When somebody rests a foot on a carrier's bumper, this skid passes the load to a steel tongue below, up to 700 N on one skid, and it must slide freely through the bumper's 15 mm stroke. The bumper's aluminium bar is 9.5 mm thick and has a notch 28.4 mm wide, whose roof is 6.35 mm above the tongue; a thin-walled rail continues at that level in front of the bar. Bar and rail have 0.5 mm of play up and down on their screws, which are tightened only once both have settled on the skids. Measured from the bar's back face, the tongue reaches 18.5 mm forward at rest. There is floor dust and no lubrication. Six hundred skids are fitted a year.

Acetal slides on painted steel without grease, and 6.35 mm sheet fills the height exactly, so the shoe is simply cut out flat. It is 28 mm wide, with 0.2 mm of play on each side in the notch, and 18 mm long, so it stays on the tongue at rest.

Two M3 countersunk screws, 16 mm apart, hold it from below. They sit 4.8 mm from the back edge, in the middle of the bar's thickness, because the rail in front is too thin for a thread. The countersinks are 7.7 mm wide, which puts the heads 0.5 mm below the sliding face, clear of the steel.

About 407 mm² of face remains round the countersinks. At 700 N that is 1.7 MPa, a light load for acetal.

The part in build123d (millimetres):

```python
"""Bumper shoe. Acetal skid under backing and rail. Its origin is on its sliding face, in the middle of its back."""

from build123d import *

PLATE = 6.35
CLEAR = {3: 3.4, 4: 4.5, 5: 5.5, 6: 6.6, 8: 9}  # clearance holes for metric screws
SUNK = {3: 7.7, 5: 11.3}  # countersinks for ISO 10642; the M3 lies 0.5 deep
SHOE_L = 18
SHOE_W = 28
SHOE_HOLES = 16
BACKING_T = 9.53
SIDES = (-1, 1)
SHOE_SCREWS = [(BACKING_T / 2, s * SHOE_HOLES / 2) for s in SIDES]  # on a shoe, from the middle of its back

with BuildPart() as shoe:
    with BuildSketch():
        RectangleRounded(SHOE_L, SHOE_W, 2, align=(Align.MIN, Align.CENTER))
    extrude(amount=PLATE)
    with Locations(*[Location(p, (180, 0, 0)) for p in SHOE_SCREWS]):
        CounterSinkHole(CLEAR[3] / 2, SUNK[3] / 2, counter_sink_angle=90)

result = shoe.part
```
